Eight round arms, 50 mm in outside diameter, carry the rotors of a cargo drone, and this piece holds the root of one between two hub plates 75 mm apart. Measured from the hub's centre along the arm, the tube starts at 140 mm, has a 5.1 mm hole for a peg in its underside at 155 mm, and its rotor pulls up with 520 N at 1,615 mm, while wind on the propeller can twist the tube with 50 N m; both plates have 6.2 mm holes for M6 screws at 155 and 285 mm, 35 mm to each side, and the upper one also for M5 at 238 mm, 33 mm to each side. The piece must close the hub's rim between fillers that end 44.5 mm to each side of the arm's axis, and 800 are needed a year.

Two walls 130 mm apart hold the tube. The inner one takes 520 x (1,615 - 285) / 130 = 5.3 kN and the outer one 5.8 kN. At 10 and 14 mm thick they press on the tube with about 11 and 8 MPa.

Seen from above, the section is the same over the full 75 mm height, so the piece is cut from a 6061 profile. The bosses for the screws are extruded solid: the plates' 6.2 mm holes leave an M6 screw only 0.1 mm each way, and a profile can stray by several tenths over 130 mm. The screw holes are therefore drilled through, half from each end, in place from the tube's bores, and then tapped. Two webs of 2.5 mm join the walls and carry the shear; they clear the tube by 1.5 mm. The outer wall ends in a skin 4 mm thick and 88 mm wide, which closes the rim with 0.5 mm left at each filler.

Both walls are bored 50.2 mm, which leaves a bond gap for epoxy. A 5 mm peg hole from below, through the inner wall, lets a pin keep the tube from turning if the bond ever fails.

The part in CadQuery (millimetres):

```python
"""Arm socket."""

import cadquery as cq

ARM_D = 50
TUBE_GAP = 0.2
LEAD_IN = 0.5
CORE = {3: 2.5, 4: 3.3, 5: 4.2, 6: 5, 8: 6.8}
HUB_GAP = 75
SOCKET_RADII = (155, 285)  # the two walls of an arm's socket, the inner one first
SOCKET_W = 88
SOCKET_T = 14
SOCKET_SCREW_Y = 35
SOCKET_WEB_Y, SOCKET_WEB, SOCKET_BLEND, SOCKET_THREAD = 26.5, 2.5, 3, 11
SOCKET_INNER_T, SOCKET_BOSS_D, SOCKET_SKIN = 10, 12, 4  # the inner wall, the bosses for the screws, and the face that shuts the hub's rim
WEB_PORT, WEB_PORT_D, WEB_THREAD = (238, 33), 9, 12  # the upper plate's M5 screws, two to an arm: place, boss and thread depth
PEG_D = 5
PIN_GRIP = 0.02
SIDES = (1, -1)
SOCKET_PORTS = [(r, s * SOCKET_SCREW_Y) for r in SOCKET_RADII for s in SIDES]
SOCKET_MOUTHS = [(r + s * t / 2, s, t) for r, s, t in zip(SOCKET_RADII, (-1, 1), (SOCKET_INNER_T, SOCKET_T))]  # place, the way it opens, wall
WEB_PORTS = [(WEB_PORT[0], s * WEB_PORT[1]) for s in SIDES]


def holes(points, z, d, depth):
    """Cutters for holes that start at height z; a negative depth goes down."""
    return cq.Workplane("XY", origin=(0, 0, z)).pushPoints(points).circle(d / 2).extrude(depth)


def socket_body():
    """Two walls that hold the tube, two webs that carry the shear between them, and a drilled boss at each screw place."""
    inner, outer = SOCKET_RADII
    left, right = inner + SOCKET_INNER_T / 2, outer - SOCKET_INNER_T / 2
    back = outer + SOCKET_T / 2
    web_top = SOCKET_WEB_Y + SOCKET_WEB
    half = [
        (inner - SOCKET_INNER_T / 2, SOCKET_SCREW_Y),
        (left, SOCKET_SCREW_Y),
        (left, web_top),
        (right, web_top),
        (right, SOCKET_SCREW_Y),
        (back - SOCKET_SKIN, SOCKET_SCREW_Y),
        (back - SOCKET_SKIN, SOCKET_W / 2),
        (back, SOCKET_W / 2),
    ]
    outline = half + [(x, -y) for x, y in reversed(half)]
    room = back - SOCKET_T - left
    return (
        cq.Workplane("XY")
        .polyline(outline).close()
        .moveTo(left + room / 2, 0).rect(room, 2 * SOCKET_WEB_Y)
        .extrude(HUB_GAP / 2, both=True)
        .edges("|Z")
        .filter(lambda e: abs(e.Center().y) < SOCKET_SCREW_Y - 1)
        .fillet(SOCKET_BLEND)
        .union(holes(SOCKET_PORTS, -HUB_GAP / 2, SOCKET_BOSS_D, HUB_GAP))
        .union(
            cq.Workplane("XY")
            .pushPoints([(x, (y + s * SOCKET_WEB_Y) / 2) for (x, y), s in zip(WEB_PORTS, SIDES)])
            .rect(WEB_PORT_D, WEB_PORT[1] - SOCKET_WEB_Y)
            .extrude(HUB_GAP / 2, both=True)
        )
        .union(holes(WEB_PORTS, -HUB_GAP / 2, WEB_PORT_D, HUB_GAP))
        .cut(holes(SOCKET_PORTS, -HUB_GAP / 2, CORE[6], HUB_GAP))
        .cut(holes(WEB_PORTS, -HUB_GAP / 2, CORE[5], HUB_GAP))
    )


socket = socket_body()
bore_r = (ARM_D + TUBE_GAP) / 2
for x, s, wall in SOCKET_MOUTHS:
    bore = cq.Workplane("YZ", origin=(x, 0, 0)).circle(bore_r).extrude(-s * (wall + SOCKET_BLEND))
    lead_in = cq.Solid.makeCone(
        bore_r + LEAD_IN, bore_r - LEAD_IN, 2 * LEAD_IN, cq.Vector(x, 0, 0), cq.Vector(-s, 0, 0)
    )
    socket = socket.cut(bore).cut(cq.Workplane(obj=lead_in))
for s in SIDES:
    socket = socket.cut(holes(SOCKET_PORTS, s * HUB_GAP / 2, 6, -s * SOCKET_THREAD))
socket = socket.cut(holes(WEB_PORTS, HUB_GAP / 2, 5, -WEB_THREAD))
socket = socket.cut(holes([(SOCKET_RADII[0], 0)], -HUB_GAP / 2, PEG_D - PIN_GRIP, HUB_GAP / 2))

result = socket
```
